One conductor takes 1 A from a circuit board up to a raised screw clamp. Heights are from the board's top, distances from the clamp screw's axis.

- Board: 1.6 thick, plated hole 1.5 across, 3.4 behind the axis.
- Clamp: the screw's 2.3 mm tip stands on the conductor at height 23.74. A steel cage 4.4 deep with a window 2.6 wide passes round it and presses a wire up against its underside with 830 N. The wire comes from the front, bare strands included, and must be led under and stopped at the back.
- Housing: a pocket 4.48 wide, with ledges at heights 4.2 and 19.44 behind the axis. The conductor must hold the housing down by these ledges. The slot below each ledge is open to one side and ends 0.9 past the axis on the other. In front there is room to 3.55 from the axis.

We need 100,000 a year, wave soldered.

At 100,000 a year a flat part with two bends belongs in a progressive die. I use brass strip 0.8 mm thick, tin plated so that it solders well.

The leg is 1.6 mm wide. That gives 1.28 mm², or about 0.8 A/mm² at 1 A, so heat does not set the size. It ends in a pin 1.0 x 0.8 mm, 1.28 across its corners, which enters the 1.5 mm hole; its tip is narrowed to find the hole.

The top runs level through the cage, 2.3 mm wide to clear the 2.6 mm window. Screw tip and wire press on it from opposite sides, so it is squeezed and not bent. Its front end turns up at 45 degrees and leads strands underneath.

Two pairs of ears, 4.2 mm wide, hold the housing down by its ledges once the pin is soldered. The slots are open to one side, so only one ear of each pair has a ledge under it, 1.2 mm long. The upper pair also stops the wire. The bends have an inside radius of 0.7 mm.

CAD program (FreeCAD, mm):

```python
"""Long bar. The origin is on the clamp screw's axis, 15.24 above the board's top; the wire comes from -y."""

import math
import FreeCAD as App
import Part
from FreeCAD import Vector

RISE = 15.24
HALF = 5.9
HEIGHT = 19.5
MOUTH, OPENING = 4.3, 3.4
BAR_W, BAR_T, BAR_R, BAR_Z = 2.3, 0.8, 0.7, MOUTH + OPENING
NOSE_Y, NOSE_L, NOSE_ANGLE = 1.7, 0.8, 45
LEG_Y = 3.4
LEG_W = 1.6
TAIL = 3.5
TAIL_W = 1
EAR_Z, EAR_TOP = 4.2, 6.2
CAGE_W = 4.2


def both_sides(*points):
    return [*points, *[(-u, v) for u, v in reversed(points)]]


def bar_edge(rise):
    """Half width and height along a bar's leg: solder pin, shank, and ears that hold the housing down and stop the wire."""
    def ears(z, above):
        return [(LEG_W / 2, z + EAR_Z), (CAGE_W / 2, z + EAR_Z), (CAGE_W / 2, z + EAR_TOP - 0.6), (above / 2, z + EAR_TOP)]

    pin = [(0.25, -rise - TAIL), (TAIL_W / 2, -rise - TAIL + 0.6), (TAIL_W / 2, -rise + 0.2), (LEG_W / 2, -rise + 0.8)]
    return pin + (ears(-rise, LEG_W) if rise else []) + ears(0, BAR_W)


rise = RISE

level, bend, angle = BAR_Z + BAR_T / 2, BAR_R + BAR_T / 2, math.radians(NOSE_ANGLE)


def strip_side(leg_radius, nose_radius):
    """Points along one side of the bent strip, from the tail to the tip of the nose."""
    def around(centre, radius, turn):
        return centre + Vector(0, math.cos(turn), math.sin(turn)) * radius

    leg = Vector(-CAGE_W, LEG_Y - bend, level - bend)
    nose = Vector(-CAGE_W, -NOSE_Y, level + bend)
    down = -math.pi / 2
    tangent = around(nose, nose_radius, down - angle)
    return [
        Vector(-CAGE_W, leg.y + leg_radius, -rise - TAIL),
        around(leg, leg_radius, 0),
        around(leg, leg_radius, math.pi / 4),
        around(leg, leg_radius, math.pi / 2),
        around(nose, nose_radius, down),
        around(nose, nose_radius, down - angle / 2),
        tangent,
        tangent + Vector(0, -math.cos(angle), math.sin(angle)) * NOSE_L,
    ]


def strip_edges(p):
    return [
        Part.LineSegment(p[0], p[1]).toShape(),
        Part.Arc(p[1], p[2], p[3]).toShape(),
        Part.LineSegment(p[3], p[4]).toShape(),
        Part.Arc(p[4], p[5], p[6]).toShape(),
        Part.LineSegment(p[6], p[7]).toShape(),
    ]


outer = strip_side(BAR_R + BAR_T, BAR_R)
inner = strip_side(BAR_R, BAR_R + BAR_T)
edges = strip_edges(outer) + strip_edges(inner)
edges.append(Part.LineSegment(outer[0], inner[0]).toShape())
edges.append(Part.LineSegment(outer[-1], inner[-1]).toShape())
strip = Part.Face(Part.Wire(Part.sortEdges(edges)[0])).extrude(Vector(2 * CAGE_W, 0, 0))

points = [Vector(x, -HALF, z) for x, z in both_sides(*bar_edge(rise), (BAR_W / 2, HEIGHT))]
outline = Part.Face(Part.makePolygon(points + points[:1])).extrude(Vector(0, 2 * HALF, 0))

result = strip.common(outline)
Part.show(result)
```
